Each drive wheel of a serving robot is a hub motor on a fixed, one-sided axle. The axle lies on a suspension arm and must be held down there, so that it neither turns nor lifts.

Datum: the axle's centre line.
- Axle: 16 mm diameter, with a flat 7 mm below centre that rests on the arm's milled seat.
- Arm: 26 mm wide along the axle. Four M6 threads in the seat, 30 mm apart across the axle and 13 mm along it.
- The motor's reaction torque peaks at 18 N m, both ways.
- The tyre pushes the axle up with about 120 N, 53 mm outboard of the arm's middle; more on floor edges.
- A plate's edge lies 34 mm ahead of the axle.
- It must come off for a wheel change.
- Two per robot, 6,000 a year.

The flat stops the axle turning only while it is pressed down. It is 2 × √(8² − 7²) = 7.7 mm wide, so 18 N m needs 18 / 0.0039 = 4.6 kN. Four M6 screws at 1.5 kN each give 6 kN.

The section is the same all along the axle, so I saw 26 mm lengths from a grooved 6061-T6 extrusion and drill four holes. The block is 44 × 21 mm. Its groove is 16.2 mm wide with a round bottom, and slips over the axle. The lower face stays 1 mm off the arm, so the screws always press on the axle and never on the seat.

Over the axle 7 mm of metal remains. 3 kN on each side at 15 mm bends it to at most 212 MPa, under the 276 MPa yield. The screws therefore get a set torque of about 2 N m above the drag of their locking patches, well below what M6 usually takes.

The model, in CadQuery:

```python
"""Axle clamp, modelled upside down: its groove opens upward, and the arm would lie above it.

The origin is on the axle's centre line, which runs along y, at the middle of the arm's width.
"""

import cadquery as cq

CLEAR = {3: 3.4, 4: 4.5, 5: 5.5, 6: 6.6, 8: 9}  # clearance holes, ISO 273 medium
AXLE_D = 16
AXLE_FLAT = 7
ARM_W = 26
CLAMP_L = 44
CLAMP_H = 21
CLAMP_GAP = 1
CLAMP_PITCH = (30, 13)
SIDE_VIEW = "XZ"  # u = x, v = z; it faces -y

top = AXLE_FLAT - CLAMP_GAP

groove = (
    cq.Workplane(SIDE_VIEW)
    .center(0, AXLE_D / 2)
    .slot2D(2 * AXLE_D, AXLE_D + 0.2, 90)
    .extrude(ARM_W / 2, both=True)
)

clamp = (
    cq.Workplane(SIDE_VIEW)
    .center(0, top - CLAMP_H / 2)
    .rect(CLAMP_L, CLAMP_H)
    .extrude(ARM_W / 2, both=True)
    .edges("|Y")
    .fillet(1.5)
    .cut(groove)
    .copyWorkplane(cq.Workplane("XY", origin=(0, 0, top)))
    .rarray(*CLAMP_PITCH, 2, 2)
    .hole(CLEAR[6])
)

result = clamp
```
